The controls at the tail of a ground robot need a panel: a 22 mm stop button, a 12 mm switch, two 15 mm fuse holders, a 12 mm charging socket and a 12 mm cable gland. It stands on a flat base plate, behind an opening in the removable cover that is 180 mm wide and reaches 83 mm above the plate. Heights count from the plate, sideways from the centre line. The plate has M4 nuts at 0 and ±75 mm, 15 mm ahead of the cover's inner face; the cover has two 5.5 mm holes at ±30 mm, 89 mm up. The cover is lowered from above and must find its place. A swinging wheel, 22 mm wide, comes close outside on the centre line up to 56 mm high, and nothing may stand further left than 70 mm. Someone may shove the button with 200 N. Splashes occur. Five a year.

The shove on the stop button decides the shape. With the button 59 mm up, a panel held only at its foot would see 11.8 N m, and the foot screws, 8 mm from the foot's edge, would share about 1.5 kN. So two pressed-in M4 nuts tie the top to the cover as well. The top then takes 200 × 59 / 89 = 133 N and the foot the rest.

I laser-cut it from 3 mm aluminium 5052-H32, fold it and anodise it. At 196 mm wide it laps the cover's opening by 8 mm on each side. The foot is 23 mm deep. The top edge continues as a 16 mm lip leaning 30° forward, which leads the cover down over the panel.

The charging socket sits near the middle but 67 mm up, above the swinging wheel. The stop button has the right side to itself, so a hand finds it without touching the switch or fuses on the left.

CAD program (build123d, mm):

```python
"""Switch panel, built with z = 0 on the plate, x = 0 at its outer face, forward to -x and its right side at +y.

The height constants count from the ground, 111 mm below the plate's top; BASE_Z takes that off.
"""

import math
from build123d import *

SHEET, BEND_R = 2, {2: 2, 3: 4}  # inner radius of a bend, by the sheet's thickness
TAIL_X = 231
SKIRT_Z = 108
BASE_T = 3
BASE_Z = SKIRT_Z + BASE_T


def polar(r, degrees, about=(0, 0)):
    return about[0] + r * math.cos(math.radians(degrees)), about[1] + r * math.sin(math.radians(degrees))


PANEL_X, PANEL_W, PANEL_TOP, PANEL_FOOT, PANEL_T = TAIL_X - SHEET, 196, 213, 23, 3
PANEL_LIP, PANEL_LEAN = 16, 30  # leads the cover down
TAIL_SCREWS = [(s * 30, 200) for s in (-1, 1)]  # the cover holds the panel's top against a blow on the stop button
PANEL_SCREWS = [(PANEL_X - 15, y) for y in (-75, 0, 75)]
STOP_AT, SWITCH_AT, FUSE_AT, SOCKET_AT, CHARGE_FUSE_AT, GLAND_AT = (60, 170), (-29, 176), (-58, 176), (2, 178), (-58, 148), (-29, 146)  # clear of the swinging wheel
PANEL_HOLES = [(STOP_AT, 22.3), (SWITCH_AT, 12.2), (FUSE_AT, 15.2), (SOCKET_AT, 12.2), (CHARGE_FUSE_AT, 15.2), (GLAND_AT, 12.2)]
CLEAR = {3: 3.4, 4: 4.5, 5: 5.5}
CLINCH_HOLE = 5.4
DOWN = (Align.CENTER, Align.CENTER, Align.MAX)


def at(origin, z=(0, 0, 1), x=None):
    return Location(Plane(origin=origin, x_dir=x, z_dir=z))


def bore(d, depth):
    Cylinder(d / 2, depth, align=DOWN, mode=Mode.SUBTRACT)


def folded(line, t=SHEET, plane=Plane.XZ):
    """The section of a folded sheet, which lies to the right of the line."""
    with BuildSketch(plane) as section:
        ways = [(Vector(b) - Vector(a)).normalized() for a, b in zip(line, line[1:])]
        rights = [Vector(w.Y, -w.X) for w in ways]
        other = [Vector(p) + (a + b) * t / (1 + a.dot(b)) for p, a, b in zip(line, rights[:1] + rights, rights + rights[-1:])]
        with BuildLine():
            Polyline(*line, *other[::-1], close=True)
        make_face()
        for p, q, a, b in zip(line[1:], other[1:], ways, ways[1:]):
            inner, outer = (p, q) if a.cross(b).Z > 0 else (q, p)
            fillet(section.vertices().sort_by_distance(inner)[0], BEND_R[t])
            fillet(section.vertices().sort_by_distance(outer)[0], BEND_R[t] + t)
    return section.sketch


PANEL_LINE = [polar(PANEL_LIP, 90 + PANEL_LEAN, (0, PANEL_TOP - BASE_Z)), (0, PANEL_TOP - BASE_Z), (0, 0), (-PANEL_FOOT, 0)]

with BuildPart() as panel:
    extrude(folded(PANEL_LINE, PANEL_T), amount=PANEL_W / 2, both=True)
    with Locations(*[(x - PANEL_X, y, PANEL_T) for x, y in PANEL_SCREWS]):
        bore(CLEAR[4], PANEL_T)
    for (y, z), d in PANEL_HOLES + [(place, CLINCH_HOLE) for place in TAIL_SCREWS]:
        with Locations(at((0, y, z - BASE_Z), (1, 0, 0))):
            bore(d, PANEL_T)

result = panel.part
```
